A vehicle's 2 mm sheet-steel shell, about 30 kg with its deck and fittings, is lowered over the chassis and must be held at four points by the same M8 eye bolts that lift the vehicle. At each point the bolt's axis is 46 mm inside the shell's flat wall, and the flat, 8 mm thick chassis plate that holds its thread reaches to 4 mm from that wall; the bolt has 13 mm of thread under a 20 mm collar, and a chassis rail stands 46 mm further in. The vehicles work indoors, and 600 of these joints are made a year.

What's needed is a tongue from the shell's wall to the bolt. I laser-cut it from S235 and weld its square end to the inside of the shell, so it gets its powder coat with the shell.

The thickness is 4 mm. The bolt then has 13 − 4 = 9 mm left and fills the whole 8 mm thread in the chassis, which matters when the vehicle hangs from it. The lifting force goes from the eye straight into the chassis; the lug is only clamped.

It is 62 mm long, 46 from wall to bolt and 16 beyond, and 34 mm wide, so the 20 mm collar bears fully round the 9 mm hole. It lies on the chassis plate for all but the last 4 mm, so the shell's weight hardly bends it. The free corners have 8 mm radii.

The model, in FreeCAD:

```python
"""Shell lug."""

import FreeCAD as App
import Part
from FreeCAD import Vector

SHEET = 2
CLEAR = {3: 3.4, 4: 4.5, 5: 5.5, 6: 6.6, 8: 9}
WIDTH = 612
INSIDE_Y = WIDTH / 2 - SHEET
LEDGE_T = 4
SHELL_LUG_W = 34
SHELL_LUG_L = 62
EYE_Y = 258

end_y = INSIDE_Y - EYE_Y - SHELL_LUG_L
lug = Part.makeBox(SHELL_LUG_W, SHELL_LUG_L, LEDGE_T, Vector(-SHELL_LUG_W / 2, end_y, 0))

corners = [
    e
    for e in lug.Edges
    if abs(e.CenterOfMass.y - end_y) < 1e-4 and abs(e.CenterOfMass.z - LEDGE_T / 2) < 1e-4
]
lug = lug.makeFillet(8, corners)

lug = lug.cut(Part.makeCylinder(CLEAR[8] / 2, LEDGE_T + 2, Vector(0, 0, -1)))

result = lug
Part.show(result)
```
